- Shaft of a drone's lift motor, whose outer bell turns and carries the rotor. Four in each aircraft, 480 a year.
- Datum: z up from the motor's mounting face.
- Two 6901 bearings, 12 x 24 x 6 mm, at z 5 to 11 and 22 to 28. Their inner rings turn with the shaft.
- The aluminium bell, bore 11.975 mm, stands on the upper ring and ends at z 44. It is pressed on.
- The rotor's hub plate, 3 mm thick with a 15.15 mm bore, is screwed on the bell and must be centred.
- Below the lower ring: a 15 mm washer, 2 mm thick, with an M5 x 8 screw.
- Free height above the bell: 11 mm.
- Thrust: 198 N upward at 8,000 rpm. Torque goes from bell to hub, not through the shaft.
- The motor is open to damp air and dust.

Thrust lifts the bell, so the shaft must hold it down. A head of 15 mm diameter lies on top of the bell. The load goes down the shaft to the washer, which bears on the lower bearing. In the M5 screw that is 198 N / 14.2 mm² = 14 MPa.

The head is 3 mm high, as thick as the hub plate, and fits its bore with 0.15 mm of play. So it centres the rotor too, and ends flush.

Below the head the shaft is one plain diameter, 12.005 mm, from z 5 to 44. That gives both bearing rings a light press and the bell 0.03 mm of interference. Both seats and the thread are turned in one chucking, which keeps them in line; the head follows.

The M5 thread is 9 mm deep; the screw uses 6. Stainless 303 cuts cleanly and, passivated, needs no plating that would change the fits.

The part in OpenSCAD (millimetres):

```openscad
// Motor shaft.

$fn = 96;

MOTOR_BEARING_Z = 5;
HUB_Z = 44;
HUB_PLATE_T = 3;
PITCH = 0.8; // M5
BEARING_6901_D = 12;
RING_PRESS = 0.005;
SHAFT_HEAD_D = 15;

THREAD_D = 5;
THREAD_DEPTH = 9;
SHAFT_CHAMFER = 0.5;
HEAD_CHAMFER = 0.4;
eps = 0.01;

function point_length(d) = d / 2 / tan(59);

// A blind thread has three pitches of core hole under it.
module blind_tap(d, depth, pitch) {
    core = d - pitch;
    floor_z = depth + 3 * pitch;
    rotate_extrude()
        polygon([
            [0, -eps],
            [d / 2, -eps],
            [d / 2, depth],
            [core / 2, depth],
            [core / 2, floor_z],
            [0, floor_z + point_length(core)]
        ]);
}

// Pressed into the bell; its head carries the thrust and centres the rotor hub.
module motor_shaft_body() {
    r = (BEARING_6901_D + RING_PRESS) / 2;
    head_r = SHAFT_HEAD_D / 2;
    top = HUB_Z + HUB_PLATE_T;
    rotate_extrude()
        polygon([
            [0, MOTOR_BEARING_Z],
            [r - SHAFT_CHAMFER, MOTOR_BEARING_Z],
            [r, MOTOR_BEARING_Z + SHAFT_CHAMFER],
            [r, HUB_Z],
            [head_r, HUB_Z],
            [head_r, top - HEAD_CHAMFER],
            [head_r - HEAD_CHAMFER, top],
            [0, top]
        ]);
}

difference() {
    motor_shaft_body();
    translate([0, 0, MOTOR_BEARING_Z])
        blind_tap(THREAD_D, THREAD_DEPTH, PITCH);
}
```
